Two of these hang a rack power strip on the cabinet's keyholes. The user moves them from the strip's back to either side as needed. Depths are in mm from the strip's outer surface.

- Keyhole: entry 13, slot 7, in sheet 2 thick, with 6 free behind the sheet.
- On the back, the button screws into an M4 nut whose thread lies 0.9 to 3.8 deep, behind a 5.4 hole.
- On the sides, it passes a 4.5 hole, countersunk to 5.6 at the surface, and enters an M4 thread in aluminium, 1.95 to 4.45 deep.
- Nothing may reach deeper than 4.7, because other parts lie there.
- Load: the strip's full 45 N on one button, across its axis.
- Fitted and removed with an ordinary flat screwdriver.
- Indoor air. 20,000 a year.

A small turned shape in this quantity suits cold heading: C10C steel, 5 mm wire, the shank extruded to 3.5 mm in two steps, headed in two blows, slotted, thread rolled, zinc plated. The head and neck hold 370 mm³, which is 18.8 mm of this wire. That is 3.8 diameters, within the 4.5 or so that two blows can gather; 3.5 mm wire would need 11. Nothing is undercut along the axis.

The M4 thread is 4.5 mm long. That uses all 2.5 mm of the aluminium thread in the sides and stops short of the parts behind. The 6.4 mm neck slides in the 7 mm slot and forms the shoulder that tightens against the strip. At 2.7 mm long it leaves 0.7 mm of play on the 2 mm sheet. The head is 12 mm across, so it passes the 13 mm entry and overlaps the slot by 2.5 mm a side. It is 2.5 mm thick, with a slot 1.2 mm wide and deep.

If the side thread alone held the load, the lever would be 2.7 + 1.95 = 4.65 mm. The 3.14 mm thread core then sees 45 × 4.65 / 3.04 = 69 MPa, which is low for this steel.

The model, in OpenSCAD:

```openscad
// Mounting button.

$fn = 96;

// diameter and length
button_head = [12, 2.5];
button_neck = [6.4, 2.7];
button_thread = [4, 4.5];
button_slot = [1.2, 1.2];  // for a screwdriver: width and depth
head_fillet = 0.5;

eps = 0.01;

// Half section of the head, with both rim edges rounded
module head_profile() {
    r = button_head[0] / 2;
    h = button_head[1];

    hull() {
        square([r - head_fillet, h]);
        for (y = [head_fillet, h - head_fillet])
            translate([r - head_fillet, y])
                circle(r = head_fillet);
    }
}

module button() {
    difference() {
        rotate_extrude() {
            translate([0, -button_thread[1]])
                square([button_thread[0] / 2, button_thread[1]]);
            square([button_neck[0] / 2, button_neck[1]]);
            translate([0, button_neck[1]])
                head_profile();
        }

        // Screwdriver slot
        translate([
            -button_head[0] / 2 - eps,
            -button_slot[0] / 2,
            button_neck[1] + button_head[1] - button_slot[1]
        ])
            cube([button_head[0] + 2 * eps, button_slot[0], button_slot[1] + eps]);
    }
}

button();
```
